This shaft carries the rotor and propeller of a small drone motor at 26,000 rpm. Heights are in mm from the motor's mounting face.
- Two 5 mm bore bearings, at 2.5 to 5 and 12 to 14.5. Their inner rings are 6.1 across at the face; the shields must not be touched.
- Below the lower bearing: a 0.2 shim, then an O-ring of 1 mm cord that should be squeezed by a fifth. An M3 screw and washer close the end and must clamp on the shaft alone.
- The rotor's hub, bore 5 H6, lies from 16.8 to 20.5 and stays on for good.
- The propeller lies from 20.5 to 27.5, with an M5 nut, 6.4 high, on top.
- Thrust of 12.3 N presses toward the mounting face; the nut pulls with about 400 N.
- Nothing may reach above 40.
- Low mass matters. Outdoor use.
- 2,000 a year.

Everything here is round and on one axis, so it is turned from bar. Titanium grade 2 does not rust and saves about 2 g a shaft against steel.

A 6 mm collar from 14.5 to 16.8 mm takes the thrust into the upper bearing. It lies inside the 6.1 mm ring face and clears the shield. The journal below is 4.99 mm, to slide through both bearings.

The shaft ends at 1.5 mm. That leaves 1 mm to the lower bearing: 0.2 for the shim and 0.8 for the O-ring, which is the fifth of squeeze. The washer seats on the shaft's end, in which an M3 hole is tapped 7 mm deep.

The hub's seat is 5.03 mm for a press fit, and the 5 mm stud above leads the hub on. The stud runs to 35.5 mm, 1.6 mm past the nut. A 2 mm hole, 7 mm deep, enters its tip. Even the section left beside it, about 11 mm², would carry the full 400 N at 36 MPa.

The part in build123d (millimetres):

```python
"""Motor shaft."""

from math import radians, tan
from build123d import *

M3_CORE, M3_DEPTH, M3_DRILLED = 2.5, 7, 8.5  # blind M3 holes
DRILL_POINT = 140
TUBE_TOP = 14.5
LOWER_BEARING_Z = 2.5
SHIM_T = 0.2
O_RING_ROOM = 0.8
BELL_CEILING = 16.8
SEAT_Z = 20.5
SHAFT_D = 5
JOURNAL_D = 4.99
PRESS_D = 5.03
COLLAR_D = 6
SHAFT_TOP = 35.5
SHAFT_HOLE_D, SHAFT_HOLE_DEPTH = 2, 7
EDGE = 0.3  # lead-in chamfers


def section(points):
    """Half the section of a turned piece, from (radius, height) points."""
    with BuildSketch(Plane.XZ) as half:
        with BuildLine():
            Polyline(points, close=True)
        make_face()
    return half.sketch


def blind_hole(thread, core, depth, drilled):
    """A tapped hole that runs down from z = 0 and ends in the drill's point."""
    point = core / 2 / tan(radians(DRILL_POINT / 2))
    with BuildPart() as hole:
        revolve(section([(0, 0), (thread / 2, 0), (thread / 2, -depth), (core / 2, -depth), (core / 2, -drilled), (0, -drilled - point)]))
    return hole.part


SHAFT_Z = LOWER_BEARING_Z - SHIM_T - O_RING_ROOM

journal, press, stud, c = JOURNAL_D / 2, PRESS_D / 2, SHAFT_D / 2, EDGE
with BuildPart() as shaft:
    revolve(section([(0, SHAFT_Z), (journal - c, SHAFT_Z), (journal, SHAFT_Z + c), (journal, TUBE_TOP), (COLLAR_D / 2, TUBE_TOP), (COLLAR_D / 2, BELL_CEILING),
                     (press, BELL_CEILING), (press, SEAT_Z - 2 * c), (stud, SEAT_Z - c), (stud, SHAFT_TOP - 2 * c), (stud - 2 * c, SHAFT_TOP), (0, SHAFT_TOP)]))
    with Locations(Location((0, 0, SHAFT_Z), (180, 0, 0))):
        add(blind_hole(3, M3_CORE, M3_DEPTH, M3_DRILLED), mode=Mode.SUBTRACT)
    with Locations((0, 0, SHAFT_TOP)):
        Hole(SHAFT_HOLE_D / 2, SHAFT_HOLE_DEPTH)

result = shaft.part
```
